- Carries the rotor of a pump servo motor and drives the coupling: 350 N m peaks both ways, 1500 rpm rated, 2000 rpm at most.
- Positions in mm, rearward from the shoulder that the coupling hub meets:
  - hub, bore 38, on a seat ground to k6, −80 to 0; key 10 × 8 × 70 centred at −40; M12 draw-on screw
  - seal lip for 45 diameter, 1.5 to 8.5
  - ball bearings, bore 45 at 13.5 to 32.5 and bore 40 at 277 to 295, each with a DIN 471 ring on its outer side
  - laminations, bore 54, 62 to 262, in four packets of 50 pressed on one after another, each with a 9.9 wide tab reaching in to radius 24.3
  - end plates, bore 52, 6 thick, against both ends of the laminations
  - resolver rotor, bore 12.7, 306 to 328, held by an M6 screw and washer
- The rotor runs in a 0.7 mm air gap.
- Lathes here take 300 mm; mills and grinders take more.
- 2,000 a year.

The small air gap asks for seats on one axis, so the shaft is one piece with a centre in each end, and all seats are ground between them. At 407 mm it is too long for the lathes, so toughened 42CrMo4 bar is stepped on the mill first.

The steps fall away both ways from the 54 mm lamination seat, so every part but the front bearing comes to its seat over smaller diameters. That bearing has to cross the seal's track, which has the same 45 mm, so it goes on at 100 °C: its bore then opens by 0.04 mm and does not score the track. The lamination seat stops at 261 mm, 1 mm short of the stack, so the rear end plate presses on laminations and not on a shoulder. The tail likewise ends 1 mm inside the resolver rotor, so its washer clamps.

The coupling keyway is 5 mm deep. Counting only the 33 mm core under it, 350 N m gives 50 MPa. A 10 mm groove with its floor at radius 24 takes the tabs and lies in line with the keyway, so both are cut from one side. Reliefs 0.3 mm deep let the grinding wheel run out at the coupling, bearing and resolver shoulders.

The seal's track is induction-hardened from 1 to 9 mm, to at least 55 HRC and 1 mm deep, before it is ground. At 2000 rpm the lip runs at 4.7 m/s and asks for 55 HRC, but toughened bar has only about 30. The hardening stops short of the front bearing's ring groove, which starts at 11.65 mm.

The part in OpenSCAD (millimetres):

```openscad
// Shaft. One piece, with all its seats ground between its two centres.

$fn = 96;
eps = 0.01;

TAP_DRILL = [[6, 5], [12, 10.2]];
POINT = 140;  // drill point
LEAD = 0.5;  // lead-in chamfer
STACK_X = 62;
STACK_L = 200;
STACK_END_X = STACK_X + STACK_L;
CORE_SEAT_D = 54;
CORE_PRESS = 0.03;  // about 30 kN a packet
TAB_W = 10;
TAB_FLOOR_R = 24;
END_PLATE_BORE = 52;
END_PLATE_PRESS = 0.06;
SHAFT_END_D = 38;  // IEC 60072, k6
SHAFT_END_L = 80;
KEY = [10, 8, 70];  // DIN 6885 A
KEY_DEPTH = 5;
KEY_X = -40;
KEYWAY_W = KEY[0] - 0.03;  // P9
// threaded centres: thread, its depth and the drill's, 60-degree countersink (smaller than in DIN 332)
FRONT_CENTRE = [12, [28, 33], 15];
REAR_CENTRE = [6, [16, 20], 8.5];
FRONT_BEARING = [45, 85, 19];  // 6209
FRONT_BEARING_X = 13.5;
REAR_BEARING = [40, 80, 18];  // 6208
REAR_BEARING_X = 277;
K_FIT = 0.014;
CLIP_GROOVE_W = 1.85;
CLIP_GROOVE_DEPTH = 1.25;
RELIEF = [2, 0.3];  // at ground shoulders
SHAFT_LEAD_ANGLE = 30;  // lead-ins
JOURNAL_END_X = 300;
TAIL_COLLAR_D = 18;
RESOLVER_ROTOR = [12.7, 31.4, 22];
RESOLVER_ROTOR_X = 306;

FRONT_BEARING_END_X = FRONT_BEARING_X + FRONT_BEARING[2];
REAR_BEARING_END_X = REAR_BEARING_X + REAR_BEARING[2];
RESOLVER_ROTOR_END_X = RESOLVER_ROTOR_X + RESOLVER_ROTOR[2];

END_R = (SHAFT_END_D + K_FIT) / 2;
FRONT_JOURNAL_R = (FRONT_BEARING[0] + K_FIT) / 2;
REAR_JOURNAL_R = (REAR_BEARING[0] + K_FIT) / 2;
CORE_R = (CORE_SEAT_D + CORE_PRESS) / 2;
STEP_R = (END_PLATE_BORE + END_PLATE_PRESS) / 2;
RESOLVER_SEAT_R = RESOLVER_ROTOR[0] / 2 - 0.01;
CORE_END_X = STACK_END_X - 1;
TAIL_END_X = RESOLVER_ROTOR_END_X - 1;

// Steps: radius, start, end, lead-in at the start
// The seal's track, from 1 to 9 on the front journal, is induction-hardened to at least 55 HRC, 1 mm deep, before grinding
FRONT_STEPS = [
    [END_R, -SHAFT_END_L, 0, 2 * LEAD],
    [FRONT_JOURNAL_R, 0, FRONT_BEARING_END_X, LEAD],
    [STEP_R, FRONT_BEARING_END_X, STACK_X, 0.3]
];
REAR_STEPS = [
    [RESOLVER_SEAT_R, TAIL_END_X, RESOLVER_ROTOR_X, LEAD],
    [TAIL_COLLAR_D / 2, RESOLVER_ROTOR_X, JOURNAL_END_X, 0],
    [REAR_JOURNAL_R, JOURNAL_END_X, REAR_BEARING_X, LEAD],
    [STEP_R, REAR_BEARING_X, CORE_END_X, LEAD],
    [CORE_R, CORE_END_X, STACK_X, LEAD]
];

// Grooves: floor radius, start, end
FRONT_GROOVES = [
    [SHAFT_END_D / 2 - RELIEF[1], -RELIEF[0], 0],
    [FRONT_BEARING[0] / 2 - CLIP_GROOVE_DEPTH, FRONT_BEARING_X - CLIP_GROOVE_W, FRONT_BEARING_X],
    [FRONT_BEARING[0] / 2 - RELIEF[1], FRONT_BEARING_END_X - RELIEF[0], FRONT_BEARING_END_X]
];
REAR_GROOVES = [
    [RESOLVER_ROTOR[0] / 2 - RELIEF[1], RESOLVER_ROTOR_X, RESOLVER_ROTOR_X + RELIEF[0]],
    [REAR_BEARING[0] / 2 - CLIP_GROOVE_DEPTH, REAR_BEARING_END_X, REAR_BEARING_END_X + CLIP_GROOVE_W],
    [REAR_BEARING[0] / 2 - RELIEF[1], REAR_BEARING_X, REAR_BEARING_X + RELIEF[0]]
];
TAB_GROOVE_X = [STACK_X - TAB_W / 2, REAR_BEARING_X + TAB_W / 2];  // for the rotor packets' tabs

// The outline of a row of steps, each with its lead-in.
function stepped(steps) = [
    for (s = steps)
        let (r = s[0], z0 = s[1], z1 = s[2], lead = s[3])
        each [
            if (lead > 0) [r - lead, z0],
            [r, z0 + sign(z1 - z0) * lead / tan(SHAFT_LEAD_ANGLE)],
            [r, z1]
        ]
];

function reversed(points) = [for (i = [len(points) - 1 : -1 : 0]) points[i]];

module body() {
    rotate_extrude()
        difference() {
            polygon(concat(
                [[0, -SHAFT_END_L]],
                stepped(FRONT_STEPS),
                reversed(stepped(REAR_STEPS)),
                [[0, TAIL_END_X]]
            ));
            for (g = concat(FRONT_GROOVES, REAR_GROOVES))
                translate([g[0], g[1]])
                    square([CORE_SEAT_D / 2 - g[0], g[2] - g[1]]);
        }
}

// A threaded centre from z = 0 downward with its drill point; its thread is at the major diameter.
module centre_hole(centre) {
    thread = centre[0];
    thread_depth = centre[1][0];
    depth = centre[1][1];
    sink = centre[2];
    d = lookup(thread, TAP_DRILL);
    rotate_extrude()
        polygon([
            [0, eps],
            [sink / 2, eps],
            [sink / 2, 0],
            [thread / 2, -(sink - thread) / 2 / tan(60 / 2)],
            [thread / 2, -thread_depth],
            [d / 2, -thread_depth],
            [d / 2, -depth],
            [0, -depth - d / 2 / tan(POINT / 2)]
        ]);
}

// A round-ended slot along Z, cut outward along X from its floor.
module slot(floor_r, z, length, width, height) {
    translate([floor_r, 0, z])
        rotate([90, 0, 90])
            linear_extrude(height)
                hull()
                    for (side = [-1, 1])
                        translate([0, side * (length - width) / 2])
                            circle(d = width);
}

difference() {
    body();

    translate([0, 0, -SHAFT_END_L])
        rotate([180, 0, 0])
            centre_hole(FRONT_CENTRE);
    translate([0, 0, TAIL_END_X])
        centre_hole(REAR_CENTRE);

    slot(SHAFT_END_D / 2 - KEY_DEPTH, KEY_X, KEY[2], KEYWAY_W, KEY[1]);
    slot(TAB_FLOOR_R, (TAB_GROOVE_X[0] + TAB_GROOVE_X[1]) / 2,
         TAB_GROOVE_X[1] - TAB_GROOVE_X[0], TAB_W, TAB_W);
}
```
